Two fastenings, front and rear, hold a removable plastic dome down on a drone's deck; design the piece that joins dome to body, 240 a year. Take the dome's lower rim as datum; it squeezes a 4 mm foam gasket by 1.3 mm onto the deck, a 2 mm plate whose edge is flush with the rim. The dome's skirt leans inward by 4° as it rises, and has two 3.4 mm holes, 12 and 25 mm above the rim. On the body, an M4 stud with a female thread points straight outward 27.7 mm below the rim; its upright end face stands 0.4 mm further out than the skirt at the rim. The crew undoes a thumb screw with a 16 mm head there, without tools. The dome weighs under 1 kg, so 10 g of shaking puts about 50 N on each piece. Rain and dust reach it.

One face has to lie on a skirt that leans 4°, and the other on an upright stud. A flat strip would leave a 16 mm screw head bearing on one edge, with a gap of 16 x tan 4° = 1.1 mm at the other. I bend the strip by 4°, 6 mm below the rim, so that both faces seat.

It is 1.5 mm 5052-H32, which bends without cracking at a 1.5 mm inner radius. The strip is 26 mm wide, which supports the whole screw head. Two 3.4 mm holes match the dome's, and two screws stop it from turning. The thumb screw's hole is 4.5 mm, 21.7 mm below the bend, and the strip ends 10 mm below the hole's centre.

Laser cutting and one bend need no tool of their own. The corners are rounded to 3 mm and the piece is tumbled, because hands touch it at every pack change. Anodising protects it outdoors.

The model, in FreeCAD:

```python
"""Dome tab. The bend's inner corner is the origin; x points away from the dome."""

import math
import FreeCAD as App
import Part
from FreeCAD import Vector

ARM_Z = 550  # the stud's axis above the floor
CLEAR = {3: 3.4, 4: 4.5, 5: 5.5}  # clearance holes
SHEET, BEND_R = 1.5, 1.5  # the sheet's thickness, and the bend's inner radius
PLATE_T, PLATE_GAP = 2, 46
DECK_Z = ARM_Z + PLATE_GAP / 2 + PLATE_T  # top of the top plate
DOME_DRAFT = 4
GASKET_T = 4
GASKET_SQUEEZE = 1.3
DOME_Z = DECK_Z + GASKET_T - GASKET_SQUEEZE
TAB_W, TAB_UP, TAB_KNEE, TAB_TAIL = 26, 33, 6, 10  # above the rim, its bend below the rim, its end below the screw
TAB_SCREWS = (12, 25)  # above the rim


def outline(*corners):
    """A face through corners (x, z) or (x, z, radius)."""
    points, ends = [Vector(c[0], 0, c[1]) for c in corners], []
    for k, corner in enumerate(corners):
        p, r = points[k], corner[2] if len(corner) > 2 else 0
        if not r:
            ends.append((p, None, p))
            continue
        a, b = (points[k - 1] - p).normalize(), (points[(k + 1) % len(points)] - p).normalize()
        half = a.getAngle(b) / 2
        reach = r / math.tan(half)
        ends.append((p + a * reach, p + (a + b).normalize() * (r / math.sin(half) - r), p + b * reach))
    edges = []
    for k, (start, middle, end) in enumerate(ends):
        if middle is not None:
            edges.append(Part.Arc(start, middle, end).toShape())
        edges.append(Part.LineSegment(end, ends[(k + 1) % len(ends)][0]).toShape())
    return Part.Face(Part.Wire(edges))


def turned(x, y, angle):
    c, s = math.cos(math.radians(angle)), math.sin(math.radians(angle))
    return x * c - y * s, x * s + y * c


def across(radius, z):
    """A cylinder along x, centred on the z axis at height z."""
    return Part.makeCylinder(radius, 4 * SHEET, Vector(-2 * SHEET, 0, z), Vector(1, 0, 0))


TAB_DOWN = DOME_Z - TAB_KNEE - ARM_Z  # from the bend to the thumb screw
TAB_HOLES = [(z + TAB_KNEE) / math.cos(math.radians(DOME_DRAFT)) for z in TAB_SCREWS]

rise, knee = TAB_UP + TAB_KNEE, SHEET * math.tan(math.radians(DOME_DRAFT / 2))
profile = outline((0, -TAB_DOWN - TAB_TAIL), (SHEET, -TAB_DOWN - TAB_TAIL), (SHEET, knee, BEND_R + SHEET), turned(SHEET, rise, DOME_DRAFT), turned(0, rise, DOME_DRAFT), (0, 0, BEND_R))
profile.translate(Vector(0, -TAB_W / 2, 0))
tab = profile.extrude(Vector(0, TAB_W, 0))
tab = tab.makeFillet(3, [e for e in tab.Edges if abs(e.Length - SHEET) < 0.01])

holes = [across(CLEAR[4] / 2, -TAB_DOWN)]
for z in TAB_HOLES:
    holes.append(across(CLEAR[3] / 2, z).rotated(Vector(0, 0, 0), Vector(0, 1, 0), -DOME_DRAFT))
tab = tab.cut(holes)

result = tab
Part.show(result)
```
